Staff refill the robot's disinfectant tank by hand, several times a week, often with gloves on. Design the closure.

It screws on a plastic neck with an external M96 × 3 thread, in a round recess of the lid. Heights are from the recess's floor: the neck's thread runs from 3 to 26 mm, where the neck ends. A seal 2 mm thick lies on the floor round the neck, out to a radius of 55, and must stay free. Four screw heads stand 3 mm above the floor, at a radius of 60. The recess has a radius of 70 at the floor and opens to about 78 at a height of 32. Fingers need room beside the closure.

Liquid leaves the tank at a few litres an hour on average, but in bursts of up to about 2 litres a minute while the feed valve is open, so air must get in, but splashes should stay inside. The contents may be dilute peroxide. It should stand out by colour. 200 a year.

Blue polypropylene resists peroxide and gives the colour without paint. A mould with an unscrewing core costs too much for 200 a year, so the cap is turned from rod.

It is 124 mm across and 26 high. That leaves about 16 mm for fingers beside its top, and the large diameter makes it easy to turn: 1 N m takes only 16 N at the rim. The smooth rim has a 5 mm edge radius, and the top is dished by 2 mm.

Inside, the M96 × 3 thread is 14 mm long, over four turns. A 6 mm relief lets the tool run out. The inner ceiling, 20 mm up, lands on the neck's end, which keeps the cap's foot 6 mm above the recess's floor and clear of the seal and the screw heads.

A 2 mm hole in the middle lets air in. At 2 litres a minute the air rushes through at about 11 m/s, which, with the loss at the hole's sharp edge, costs at most 0.2 kPa, or 20 mm of the liquid's head, and only slows the feed a little. The hole is small enough to hold back most splashes.

The model, in CadQuery:

```python
"""Cap. z = 0 is its foot, 6 mm above the recess's floor."""

import cadquery as cq

CAP_R = 62
CAP_H = 26
CAP_ROOM = 20
CAP_THREAD = 96

CAP_PROFILE = [(1, CAP_ROOM), (CAP_THREAD / 2 + 0.5, CAP_ROOM), (CAP_THREAD / 2 + 0.5, CAP_ROOM - 6), (CAP_THREAD / 2, CAP_ROOM - 6), (CAP_THREAD / 2, 0.5),
               (CAP_THREAD / 2 + 0.5, 0), (CAP_R - 0.5, 0), (CAP_R, 0.5),
               (CAP_R, CAP_H), (CAP_R - 12, CAP_H), (CAP_R - 20, CAP_H - 2), (1, CAP_H - 2)]


def rim(*radii):
    """A test for the round edges with one of these radii."""
    return lambda e: e.geomType() == "CIRCLE" and any(abs(e.radius() - r) < 1e-3 for r in radii)


result = (
    cq.Workplane("XZ")
    .polyline(CAP_PROFILE)
    .close()
    .revolve(360, (0, 0, 0), (0, 1, 0))
    .edges(">Z")
    .filter(rim(CAP_R))
    .fillet(5)
    .edges()
    .filter(rim(CAP_R - 12, CAP_R - 20))
    .fillet(8)
)
```
